Under the plastic deck of an underwater vehicle, a cross member takes the front bolts of two manipulator arms and ties the side plates together.

Datum: the deck's underside on the centre line, at the arm bolts' line; y points forward.

- Arm bolts: M12, from above, at x = ±314 and ±486, y = 0. Each goes through an aluminium sleeve in the deck, 24 mm across, that stands on the beam and carries the arm's base.
- Side plates: inner faces at x = ±610. Two M10 screws enter through each, at y = 0 and −40, 20 mm below the deck.
- A vertical plastic sill closes the front, its rear face at y = 20 and its lower edge 46 mm below the deck. Six M10 screws come through it at x = ±88, ±264 and ±440, 24 mm below the deck.
- Each arm presses or pulls with up to 9 kN through its two bolts.
- The ground is 50 mm below the deck.
- Sea water; plastic parts the beam from the vehicle's other large metal parts except the arms, which have anodes for themselves, so provide for a zinc anode with an M6 screw.
- Yearly need: 12.

Bending decides the section. With 9 kN at x = ±400 and supports at ±610, the moment is 9,000 × 210 = 1.89 kN m. A bar 80 wide and 40 high, less a 12 mm hole, has a modulus of 68 × 40² / 6 = 18,100 mm³, so it sees 104 MPa against a yield of 240 for 6061-T6. Unloaded, it is 10 mm off the ground. With both arms pressing, it sags in the middle by 9,000 × 210 × (3 × 1,220² − 4 × 210²) / (24 × 69,000 × 427,000) = 11.5 mm, where 69,000 MPa is the alloy's stiffness and 427,000 mm⁴ the bar's second moment of area. So on hard, level ground the sill, only 4 mm off it, touches first; the ground then props the beam through the sill and its screws, and the bending stress falls.

Flat bar in this size needs only sawing to 1,220 mm and drilling. The 80 mm width takes two screws at each end, 40 mm apart, which stop the beam from turning under the arms. The arm bolts lie 20 mm ahead of the bar's middle, in line with the front end screws, and their threads run through the full 40 mm. The sill's holes are 30 mm deep and pass between the arm bolts. The anode's hole is in the rear face, where the sill doesn't cover it.

The model, in CadQuery:

```python
"""Bow beam. Carries the front bolts of both arms.
The origin is the bar's middle, 20 mm behind and 20 mm below the brief's datum."""

import cadquery as cq

INSIDE = 610  # centre line to the inner face of a side plate
BEAM, CROSS_BEAM_W = 40, 80
BEAM_BOLTS = (-486, -314, 314, 486)
BEAM_END = 20
SILL_BOLTS = (-440, -264, -88, 88, 264, 440)
ANODE_DEPTH = 11
BEAM_ANODE = 360
SIDES = (-1, 1)


def beam(width, end_screws, bolt_y=0):
    """Along x; its anode goes on the face toward -y."""
    body = (
        cq.Workplane("XY")
        .box(2 * INSIDE, width, BEAM)
        .faces(">Z")
        .workplane(origin=(0, 0, 0))
        .pushPoints([(x, bolt_y) for x in BEAM_BOLTS])
        .hole(12)
    )
    for s in SIDES:
        screws = (
            cq.Workplane("YZ", origin=(s * INSIDE, 0, 0))
            .pushPoints([(y, 0) for y in end_screws])
            .circle(10 / 2)
            .extrude(-s * 30)
        )
        body = body.cut(screws)
    anode_hole = (
        cq.Workplane("XZ", origin=(BEAM_ANODE, -width / 2, 0))
        .circle(6 / 2)
        .extrude(-ANODE_DEPTH)
    )
    return body.cut(anode_hole)


sill_holes = (
    cq.Workplane("XZ", origin=(0, CROSS_BEAM_W / 2, 0))
    .pushPoints([(x, -4) for x in SILL_BOLTS])
    .circle(10 / 2)
    .extrude(30)
)
bar = beam(CROSS_BEAM_W, [-BEAM_END, BEAM_END], BEAM_END).cut(sill_holes)

result = bar
```
